Needed 150 times a year: a mount for a cased power supply inside a hollow column whose only opening is a 150 mm wide slot at the back. The supply measures 115 x 215 mm and 30 mm deep, weighs 0.66 kg, gives off about 25 W, and has four M4 threads, 5 mm deep, in its front face at 50 x 150 mm about its centre. Inside the column three upright aluminium ribs, 10 mm wide and 8 mm high, stand at -64, 0 and 64 mm from that centre and can be tapped, and a cable tray 40 mm behind the column leaves only that gap for the unit to come out sideways.

The supply's threads face into the column, where no tool reaches. A plate solves that: the supply is screwed to it on the bench, and the pair goes in through the slot and is fixed from behind.

I laser-cut it from 2 mm aluminium, 140 x 215 mm, so it passes the 150 mm slot with 5 mm each side. Four M4 holes over the outer ribs lie 64 mm from the centre, where the screw heads clear the supply's sides by nearly 3 mm.

The four supply holes fall at ±25 mm, between the ribs. Their button heads, 2.2 mm high, hang free in the 8 mm deep space, so the plate lies flat on all three ribs and passes heat to them. With plate and heads the unit is about 34 mm deep, which gets it past the tray.

CAD program (build123d, mm):

```python
"""Supply plate."""

from build123d import *

SIDES = (-1, 1)
CLEAR = {3: 3.4, 4: 4.5, 5: 5.5, 6: 6.6, 8: 9}
COLUMN_X = 250
COLUMN_Y = 310
COLUMN_D = 80
COLUMN_WALL = 3
COLUMN_BACK = COLUMN_Y + COLUMN_D / 2
RIB_H = 8
RIB_PITCH = 64
RIB_Y = COLUMN_BACK - COLUMN_D + COLUMN_WALL + RIB_H
LID_T = 2
SUPPLY_SIZE = (115, 30, 215)
SUPPLY_Z = 298
CHASSIS_W = 140
CHASSIS_Y = RIB_Y + LID_T
SUPPLY_PLATE_SCREW_Z, DRIVE_PLATE_SCREW_Z = (205, 390), (345, 390)


def grid(centre, u, v):
    """Four points about a centre, a whole u and a whole v apart."""
    return [Vector(centre) + Vector(u) * (a / 2) + Vector(v) * (b / 2) for a in SIDES for b in SIDES]


def local(points, origin):
    return [Vector(p) - Vector(origin) for p in points]


SUPPLY_PLATE_SCREWS, DRIVE_PLATE_SCREWS = ([(s * COLUMN_X + u * RIB_PITCH, RIB_Y, z) for u in SIDES for z in heights] for s, heights in zip(SIDES, (SUPPLY_PLATE_SCREW_Z, DRIVE_PLATE_SCREW_Z)))
SUPPLY_SCREWS = grid((-COLUMN_X, CHASSIS_Y, SUPPLY_Z), (50, 0, 0), (0, 0, 150))
SUPPLY_AT = (-COLUMN_X, CHASSIS_Y, SUPPLY_Z)


def flat(points, origin, axes="XY"):
    """Points of the product as places in a sketch."""
    return [(getattr(p, axes[0]), getattr(p, axes[1])) for p in local(points, origin)]


at = SUPPLY_AT
height = SUPPLY_SIZE[2]
mounts = SUPPLY_PLATE_SCREWS
screws = SUPPLY_SCREWS
m = 4

with BuildPart() as plate:
    with BuildSketch(Plane.XZ):
        RectangleRounded(CHASSIS_W, height, 2)
        for points, d in ((mounts, CLEAR[4]), (screws, CLEAR[m])):
            with Locations(*flat(points, at, "XZ")):
                Circle(d / 2, mode=Mode.SUBTRACT)
    extrude(amount=LID_T)

result = plate.part
```
